A guard door rolls on plastic wheels that stand well out from a fixed 12 mm plate, and each wheel needs an axle that carries up to 50 N. The wheel is 14 mm wide with an 8 mm bore, must turn freely by hand, and has its middle 61.5 mm from the plate's face. The plate has an M5 thread right through it at the axle's centre, shared with an identical wheel on the opposite side; 80 axles a year are needed, for use in a dry room without lubrication.

The axle is a cantilever, so its foot matters most. A 10 mm shank stands flat on the plate, and an M5 set screw through the plate enters the feet of both opposite axles.

At the foot, 50 N × 61.5 mm = 3.1 N·m. With the M5 bore taken out the shank sees 33 MPa. The foot stays shut if the screw pulls with about 2 kN, so it has to be tightened properly. The shank is round and gives a spanner no hold, but the screws in the outer ends of both axles do. Their heads seat on the axles, so two hex keys, each turned clockwise from its own end, tighten the feet as well: 3 N·m on each gives 3 N·m / (0.2 × 5 mm) = 3 kN. After a wheel has been changed, both are tightened in the same way again.

The shank ends 54.3 mm from the plate and forms a shoulder. Beyond it a 7.9 mm journal runs for 14.9 mm, which gives the 14 mm wheel 0.9 mm of end play and 0.1 mm in its bore. An M5 thread in the outer end takes a screw whose head keeps the wheel on.

Stainless 303 turns cleanly and gives the dry wheel a surface that won't rust.

The part in OpenSCAD (millimetres):

```openscad
// Long wheel axle.

$fn = 96;

PITCH = 0.8;  // M5
TAP_DRILL = 4.2;  // M5
DRILL_POINT = 0.3;  // height of a 118 degree point, times the diameter
CELL = 45;
DOOR_CELL = 30;
HALF = CELL / 2;
LENGTH = 3454;
LEFT = HALF;
RIGHT = LENGTH - HALF;
COMPARTMENT = 220;
POST_X = LEFT + COMPARTMENT + CELL;
DOOR_WIDTH = 1480;
TRACK = 12;
TRACK_GAP = 4;
TRACK_REACH = 23.5;
TRACK_X = [POST_X + TRACK_REACH, (POST_X + RIGHT - TRACK) / 2];
DOOR_X = TRACK_X[0] + TRACK + TRACK_GAP;
MIDDLE_GAP = TRACK_X[1] - DOOR_X - DOOR_WIDTH;
WHEEL_WIDTH = 14;
WHEEL_BORE = 8;
AXLE_D = 10;

gap = MIDDLE_GAP;
seat = gap + (DOOR_CELL - WHEEL_WIDTH) / 2 - 0.2;
axle_length = gap + (DOOR_CELL + WHEEL_WIDTH) / 2 + 0.7;
lead = 0.3;
eps = 0.01;

// Revolves (diameter, z) corners about Z.
module turned(profile)
    rotate_extrude()
        polygon([for (p = profile) [p[0] / 2, p[1]]]);

// Blind threads, drilled three pitches deeper.
module tapped(m, depth) {
    drilled = depth + 3 * PITCH;
    turned([
        [0, -eps],
        [m, -eps],
        [m, depth],
        [TAP_DRILL, depth],
        [TAP_DRILL, drilled],
        [0, drilled + DRILL_POINT * TAP_DRILL]
    ]);
}

// A shaft with a step at the wheel's seat and a lead-in at both ends.
module shaft(d0, d1)
    turned([
        [0, 0],
        [d0 - 2 * lead, 0],
        [d0, lead],
        [d0, seat],
        [d1, seat],
        [d1, axle_length - lead],
        [d1 - 2 * lead, axle_length],
        [0, axle_length]
    ]);

difference() {
    shaft(AXLE_D, WHEEL_BORE - 0.1);
    tapped(5, 10);
    translate([0, 0, axle_length])
        mirror([0, 0, 1])
            tapped(5, 14);
}
```
